Four bright lines decorate the dark face of a server bezel, two at each end. Each fills a shallow slot in a painted steel shoulder.

The slot has a flat steel floor 1.2 mm below the shoulder's surface and 70.2 mm long. Its width grows from 3.4 mm at the inner end to 4.6 mm at the outer end. Measured against the bezel's length, one edge runs at 2.1° and the other at 3.1°; the ends are square to that length. Neither end has a wall: toward the bezel's middle the slot runs on without a floor, and at the outer end a seam of at least 0.3 mm parts the floor from the bezel's end cap. The slots above and below the centre line are mirror images.

Nothing may stand above the shoulder, where sleeves and fingers pass. There is no load beyond handling, in room air. Total need: 400,000 strips a year.

The strip only has to look bright and stay put, so it is 5052 aluminium, blanked from brushed coil, tumbled and clear anodised. It is bonded to the slot floor along its whole length.

At 1 mm thick it lies just below the shoulder's surface, with room for a thin adhesive film. It is 70.2 mm long and widens from 2.7 to about 4 mm, following the slot with about 0.3 mm of gap on each edge. Corners have 0.5 mm radii.

Mirrored slots would normally need two shapes. A flat strip turned over is its own mirror image, so one blanking tool covers all four places. That is why both faces are brushed and neither may carry a burr.

The model, in CadQuery:

```python
"""Trim strip."""

from math import cos, radians, sin, tan
import cadquery as cq

EAR_GAP, END_PLAY = 436, 0.8
SHEET = 1.2
SEAM_GAP, WALL_Y = 0.3, 20.8
FACE_Z = 13.7
EAVE_Z = 8.2
SLOPE = 25
SLOT_X = 31
LATTICE_Y, LATTICE_FLARE = 7.5, 1.9
SHOULDER_Y, SHOULDER_FLARE = 9.7, 2.8
CAP_L = 29.5
BUMPER_R = 1.2
PLAY = 0.3
TRIM_X, TRIM_T, TRIM_R = 117, 1, 0.5
SEAM_X = (EAR_GAP - END_PLAY - BUMPER_R) / 2 - CAP_L
RIDGE_Y = WALL_Y - (FACE_Z - EAVE_Z) / tan(radians(SLOPE))
SHOULDER = cq.Plane(origin=(0, RIDGE_Y, FACE_Z), xDir=(1, 0, 0), normal=(0, sin(radians(SLOPE)), cos(radians(SLOPE))))
TRIM_BED = cq.Workplane(SHOULDER).workplane(offset=-SHEET).plane
FRAME_END = SEAM_X - SEAM_GAP


def lean(height, angle):
    return height * tan(radians(angle))


def lattice_y(x):
    """The slot's edge nearer the bezel's centre line, measured from that line."""
    return LATTICE_Y + lean(x - SLOT_X, LATTICE_FLARE)


def shoulder_y(x):
    """The shoulder's edge along the long slot."""
    return SHOULDER_Y + lean(x - SLOT_X, SHOULDER_FLARE)


def down_slope(y, plane=SHOULDER):
    """How far down the sloping plane y lies."""
    return (y - plane.origin.y) / cos(radians(SLOPE))


def trim_outline():
    """Fills the outer end of a long slot."""
    ends = (TRIM_X, FRAME_END)
    return [*((x - SEAM_X, down_slope(lattice_y(x) + SEAM_GAP, TRIM_BED)) for x in ends),
            *((x - SEAM_X, down_slope(shoulder_y(x)) - PLAY) for x in ends[::-1])]


result = (
    cq.Workplane("XY")
    .workplane(offset=-TRIM_T / 2)
    .polyline(trim_outline())
    .close()
    .extrude(TRIM_T)
    .edges("|Z")
    .fillet(TRIM_R)
)
```
